The neck of a robot's welding torch carries current, shielding gas and wire from the torch body to the gas diffuser.

Datum: the floor of the body's socket, z along the torch. The socket is 16.1 mm wide and 16 deep, in brass. The diffuser screws into the far end with an M12 × 1 stud, 9 mm long, behind a 20 mm collar. That end face lies at z = 211.5, 28 mm to the side, and points 31° away from z.

Current is 270 A without pause. A wire liner of 3.6 mm must slide round the curve, with gas flowing past it. An insulating sleeve of 16 mm bore is pulled over the outside. Heat and spatter are constant, and collisions happen, so users buy spares. 2,000 a year with new robots.

Current decides the material. In copper, a tube of 16 × 2.5 has 106 mm². At the far end the M12 × 1 thread leaves 88 mm², so the highest density is 270 / 88 = 3.1 A/mm². Steel or brass of that size would heat far more.

The 11 mm bore lets the 3.6 mm liner through and keeps 85 mm² beside it for the gas. The outside fits both the socket and the sleeve as drawn, without turning.

One bend makes the shape: 148 straight from the socket's floor, 31° at a radius of 60, then 38 straight. That radius is nearly four times the diameter, which keeps the tube round and the wire running freely. The last straight gives the bender a grip and holds the thread, 10 deep for a stud of 9.

The first 16 mm are silver brazed into the body, so no screwed joint there can loosen and burn.

CAD program (CadQuery, mm):

```python
"""Torch neck. The floor of the body's socket, the brief's datum, lies at z = 40 here."""

import math

import cadquery as cq

NECK_BEND = 31
NECK_D = 16
NECK_WALL = 2.5
NECK_Z = (40, 188)
NECK_R = 60
NECK_END = 38
NECK_M = 12
NECK_THREAD_L = 10


def on_bend(angle):
    """The y and z of the neck's axis at an angle round its bend."""
    a = math.radians(angle)
    return NECK_R * (math.cos(a) - 1), NECK_Z[1] + NECK_R * math.sin(a)


bend_end = on_bend(NECK_BEND)
way = (-math.sin(math.radians(NECK_BEND)), math.cos(math.radians(NECK_BEND)))
tip = (bend_end[0] + NECK_END * way[0], bend_end[1] + NECK_END * way[1])
NECK_TIP = cq.Plane(origin=(0, *tip), xDir=(1, 0, 0), normal=(0, *way))

# A tube along the neck's bend
path = (
    cq.Workplane("YZ")
    .moveTo(0, NECK_Z[0])
    .lineTo(0, NECK_Z[1])
    .threePointArc(on_bend(NECK_BEND / 2), bend_end)
    .lineTo(*tip)
)
neck = (
    cq.Workplane("XY", origin=(0, 0, NECK_Z[0]))
    .circle(NECK_D / 2)
    .circle(NECK_D / 2 - NECK_WALL)
    .sweep(path)
)

thread = cq.Workplane(NECK_TIP).circle(NECK_M / 2).extrude(-NECK_THREAD_L)

result = neck.cut(thread)
```
